- One of two blades of a small helicopter's tail rotor, which holds the nose against the main rotor's torque.
- Datum: the tail shaft's axis; radii are from there.
- Root: a grip 8 mm wide with a 3 mm slot that starts at 17 mm radius and ends at 26 mm. An M2 bolt crosses the slot at 22 mm.
- Main rotor blades can hang to about 110 mm from the shaft, so stay within 108 mm.
- Thrust for the pair: 1.2 N in hover at about 3,650 rpm, 2 N wanted with pitch in hand. The grip turns the blade from −10 to +25 degrees.
- Top speed: 4,550 rpm.
- Seen from the aircraft's left the rotor turns clockwise, and it pushes toward the boom.
- Strikes grass now and then.
- 2 needed a year.

A twisted blade that gets broken now and then should be quick to replace, so I print it solid in ABS. It stands on its leading edge: the layers then run along the blade, and the spin pulls along them rather than peeling them apart. That edge is bowed and meets the bed only near 57 mm radius; the tip lies 3.5 mm above the bed and the root 7.3 mm, so both need support under them.

The tip is at 100 mm and its rear corner at 102 mm, 6 mm inside the limit. The chord widens to 39 mm at 57 mm radius and falls to 27 mm at the tip. Thickness goes from 2.9 mm near the root to 1.9 mm at the tip, and the trailing edge is 1 mm so that it prints cleanly.

At 4,550 rpm a blade of about 4.6 g, centred at 61 mm, pulls 0.0046 × 477² × 0.061 = 64 N. The root is 3 mm thick and 8.4 mm wide. Beside the 2.05 mm bolt hole that leaves 19 mm², or 3.4 MPa. Its round end stops 0.8 mm short of the slot's floor.

The part in build123d (millimetres):

```python
"""Tail blade."""

import math
from collections import namedtuple
from build123d import *

TRAILING_EDGE = 1
TAIL_BLADE = ((27, 4, 8, 2.9, 0, 0, 1), (33, 7, 19, 2.8, 0.6, 2, 0.4), (43, 10, 33, 2.5, 1.8, 5, 0), (57, 11.5, 39, 2.2, 2.2, 3, 0),
              (78, 10.5, 36, 1.9, 2, 0, 0), (100, 8, 27, 1.6, 1.4, -2, 0))
TAIL_GRIP_W = 8
TAIL_BOLT_R = 22
TAIL_ROOT_T = 3
Z = Vector(0, 0, 1)
UP = (Align.CENTER, Align.CENTER, Align.MIN)
CUT = Mode.SUBTRACT
PITCH = {2: 0.4, 2.5: 0.45, 3: 0.5}
LEAD_IN = 0.3
Drilling = namedtuple("Drilling", "kind d at way depth")


def drilled(d, at, way, depth):
    return Drilling("drill", d, Vector(at), way, depth)


def cut_holes(holes):
    """Tapped holes run on at the core size for two pitches; reamed ones have a lead-in."""
    for hole in holes:
        with Locations(Plane(hole.at, z_dir=hole.way)):
            Cylinder(hole.d / 2, hole.depth, align=UP, mode=CUT)
            if hole.kind == "tap":
                Cylinder((hole.d - PITCH[hole.d]) / 2, hole.depth + 2 * PITCH[hole.d], align=UP, mode=CUT)
            if hole.kind == "ream":
                Cone(hole.d / 2 + LEAD_IN, hole.d / 2, LEAD_IN, align=UP, mode=CUT)


def block(xs, ys, zs, mode=Mode.ADD):
    """A box between two limits on each axis; a single number is a width about 0."""
    limits = [v if isinstance(v, tuple) else (-v / 2, v / 2) for v in (xs, ys, zs)]
    with Locations(tuple(sum(v) / 2 for v in limits)):
        Box(*(abs(b - a) for a, b in limits), mode=mode)


def polygon(points):
    """A face through the points, whichever way round they run."""
    area = sum(a[0] * b[1] - a[1] * b[0] for a, b in zip(points, [*points[1:], points[0]]))
    return Polygon(*(points if area > 0 else points[::-1]), align=None)


def turned(profile):
    """A solid of revolution about z from (diameter, z) corners."""
    with BuildPart() as part:
        with BuildSketch(Plane.XZ):
            polygon([(d / 2, z) for d, z in profile])
        revolve(axis=Axis.Z)
    return part.part


def sleeve(bore, d, length, edge=LEAD_IN):
    return [(bore, 0), (d - 2 * edge, 0), (d, edge), (d, length - edge), (d - 2 * edge, length), (bore, length)]


def sin(degrees):
    return math.sin(math.radians(degrees))


def cos(degrees):
    return math.cos(math.radians(degrees))


def aerofoil(station, lead, chord, thickness, camber, twist, square, edge=TRAILING_EDGE, count=40):
    """A blade section across x, nose toward +y, thickest at about 0.3 of its chord, blended with the root's rounded rectangle."""
    points = []
    for k in range(1 - count // 2, count // 2):
        c, s = cos(360 * k / count), sin(360 * k / count)
        f = (1 - c) / 2
        half = 1.54 * thickness * math.sqrt(f) * (1 - f) ** 1.5 + edge / 2 * f
        full = (abs(c) ** 5 + abs(s) ** 5) ** -0.2
        y = lead - chord * ((1 - square) * f + square * (1 - c * full) / 2)
        z = (1 - square) * (math.copysign(half, s) + 4 * camber * f * (1 - f) - camber / 2) + square * thickness / 2 * s * full
        points.append((station, y, z + y * sin(twist) / cos(twist)))
    skin = Edge.make_spline([Vector(p) for p in points], parameters=list(range(len(points))))
    return Face(Wire([skin, Edge.make_line(points[-1], points[0])]))


TAIL_BLADE_HOLES = [drilled(2.05, (TAIL_BOLT_R, 0, TAIL_ROOT_T / 2), -Z, TAIL_ROOT_T + 1)]

with BuildPart() as part:
    loft([aerofoil(*row) for row in TAIL_BLADE])
    with Locations((TAIL_BOLT_R, 0, -TAIL_ROOT_T / 2)):
        add(turned(sleeve(0, TAIL_GRIP_W + 0.4, TAIL_ROOT_T)))
    block((TAIL_BOLT_R, TAIL_BLADE[0][0]), TAIL_GRIP_W + 0.4, TAIL_ROOT_T)
    cut_holes(TAIL_BLADE_HOLES)

result = part.part
```
